- A sweeper's side brush hangs on an arm that floats up and down; this piece holds the arm's pivot pin.
- Datum: top of the steel floor plate, under the middle of the pin. Pin centre 28.9 mm up.
- The pin leans 2 degrees sideways, lower at its outer end, which leans the brush toward the wall.
- Pin: 10 mm, with 97.8 mm between its head and its clip, both 16 mm across.
- Arm: 90 mm wide over its bush flanges, which are 18 mm across. It reaches 15 mm below the pin and 12 mm behind it, and swings up 6.5 degrees.
- Load: the brush jams at up to 8 N m about its upright axis.
- Dusty floor, dry.
- Quantity: 2,000 a year, two per sweeper.

The pin needs support on both sides of a 90 mm arm, so the bracket is a U: one strip of 3 mm S235, 30 mm wide, laser-cut and bent twice, then welded by its base to the floor plate.

The ears stand 91 mm apart inside. They are square while the arm leans with its pin, so the rims of its bush flanges clear them by 0.2 mm a side. Outside they measure 97 mm; the leaning head and clip need 97.6, within the pin's 97.8 mm grip. Both gaps are small for bent sheet. Finished, the ears must measure at least 90.6 mm inside and at most 97.1 outside at the holes: gauge them after welding, and set them where they miss it. Mask the holes and both faces round them, 20 mm across, when the floor plate is painted: at 0.07 mm a face, paint would take 0.3 of the 0.5 mm between these limits.

The lean is in the holes, not in the bends. One is 27.2 mm up and the other 30.5, which over 94 mm gives the 2 degrees while both ears stay square. The holes are 10.2 mm, enough for the pin to pass 3 mm of sheet at that angle.

A jam of 8 N m puts 85 N fore and aft on each ear. At its foot that is about 5 MPa, so 3 mm is ample. The arm clears the base by at least 8 mm.

CAD program (build123d, mm):

```python
"""Pivot bracket. Its outer ear has the lower hole, which leans the brush toward the wall."""

import math
from build123d import *

CHIN_Z = 120
BRUSH_X = 188
BRUSH_Y = -488
BRUSH_R = 187
BRUSH_TILT, BRUSH_LEAN = 3, 2  # forward and outward: bent by 6 mm, the bristles sweep from the front round to the wall
SIDE_ARM_HALF = 44
SIDE_PIVOT = (118, 131)
SHEET = 3
X, Y, Z = Vector(1, 0, 0), Vector(0, 1, 0), Vector(0, 0, 1)
SIDES = (1, -1)
CUT, KEEP = Mode.SUBTRACT, Mode.INTERSECT
UP = (Align.CENTER, Align.CENTER, Align.MIN)


def sin(a):
    return math.sin(math.radians(a))


def cos(a):
    return math.cos(math.radians(a))


def tan(a):
    return math.tan(math.radians(a))


def outline(corners, inset=0):
    """A face from corners (u, v) or (u, v, radius), drawn in by inset."""
    points = [Vector(c[0], c[1]) for c in corners]
    sense = math.copysign(1, sum(a.cross(b).Z for a, b in zip(points, points[1:] + points[:1])))
    stops = []
    for k, corner in enumerate(corners):
        come, go = (points[k] - points[k - 1]).normalized(), (points[(k + 1) % len(points)] - points[k]).normalized()
        turn = math.atan2(come.cross(go).Z, come.dot(go))
        point = points[k] + Z.cross(come + go) * (sense * inset / (1 + come.dot(go)))
        r = corner[2] - inset * math.copysign(1, turn * sense) if len(corner) > 2 and corner[2] else 0
        if r < 0.01 or abs(turn) < 1e-6:
            stops.append([point])
        else:
            reach = r * math.tan(abs(turn) / 2)
            stops.append([point - come * reach, point + (go - come).normalized() * (math.hypot(r, reach) - r), point + go * reach])
    edges = []
    for stop, following in zip(stops, stops[1:] + stops[:1]):
        if len(stop) == 3:
            edges.append(Edge.make_three_point_arc(*stop))
        if (following[0] - stop[-1]).length > 1e-6:
            edges.append(Edge.make_line(stop[-1], following[0]))
    return Face(Wire(edges))


def strip(line, t):
    """Corners of a bent sheet's section about its middle line; the inside radius is one thickness."""
    points, left, right = [Vector(*p) for p in line], [], []
    for k, p in enumerate(points):
        come = (p - points[k - 1] if k else points[1] - p).normalized()
        go = (points[k + 1] - p).normalized() if k + 1 < len(points) else come
        side, turn = Z.cross(come + go) * (t / 2 / (1 + come.dot(go))), come.cross(go).Z
        radii = (0, 0) if abs(turn) < 1e-9 else (t, 2 * t) if turn > 0 else (2 * t, t)
        left.append(((p + side).X, (p + side).Y, radii[0]))
        right.append(((p - side).X, (p - side).Y, radii[1]))
    return left + right[::-1]


SIDE = Plane.YZ
FRONT = Plane.XZ


def level(plane, at):
    """The plane moved to a coordinate; on FRONT that coordinate is y."""
    return plane.offset(-at if plane is FRONT else at)


def pad(plane, corners, start, end, mode=Mode.ADD, inset=0):
    """Extrudes an outline between two levels."""
    way = level(plane, end).origin - level(plane, start).origin
    extrude(level(plane, start) * outline(corners, inset), amount=way.length, dir=way.normalized(), mode=mode)


def at(point, axis=Z, x=None):
    """A place whose z axis points along axis."""
    axis = Vector(axis).normalized()
    return Location(Plane(point, x_dir=x or (Y if abs(axis.X) > 0.9 else X - axis * axis.X), z_dir=axis))


def rods(places, d, start, end, mode=Mode.ADD, d_end=None):
    """A cylinder, or a cone that ends at d_end, along the z axis of each place."""
    low, high = (d, d_end) if start < end else (d_end, d)
    with Locations(*[(p if isinstance(p, Location) else Pos(*p)) * Pos(0, 0, min(start, end)) for p in places]):
        if d_end is None:
            Cylinder(d / 2, abs(end - start), align=UP, mode=mode)
        else:
            Cone(low / 2, high / 2, abs(end - start), align=UP, mode=mode)


def holes(places, d, start=-20, end=20):
    rods(places, d, start, end, CUT)


def side_point(side, u, v, w):
    """A point given in a brush's axes."""
    return (brush_place(side) * Pos(u, v, w)).position


def side_pivot(side):
    return side_point(side, 0, *SIDE_PIVOT)


EAR_X = SIDE_ARM_HALF + 1.5
BRUSH_SLANT = math.degrees(math.acos(cos(BRUSH_TILT) * cos(BRUSH_LEAN)))


def brush_place(side):
    """The middle of a brush's tip circle, whose outer front touches the floor."""
    return Pos(side * BRUSH_X, BRUSH_Y, BRUSH_R * sin(BRUSH_SLANT) + 0.2) * Rot(0, side * BRUSH_LEAN, 0) * Rot(BRUSH_TILT, 0, 0)


high = side_pivot(1).Z - CHIN_Z
x = EAR_X + SHEET / 2
with BuildPart() as bracket:
    pad(FRONT, strip([(-x, high + 13), (-x, SHEET / 2), (x, SHEET / 2), (x, high + 13)], SHEET), -15, 15)
    pad(SIDE, [(-15, -1), (15, -1), (15, high + 13, 10), (-15, high + 13, 10)], -60, 60, KEEP)
    holes([at((s * x, 0, high - s * x * tan(BRUSH_LEAN)), X) for s in SIDES], 10.2, -SHEET, SHEET)

result = bracket.part
```
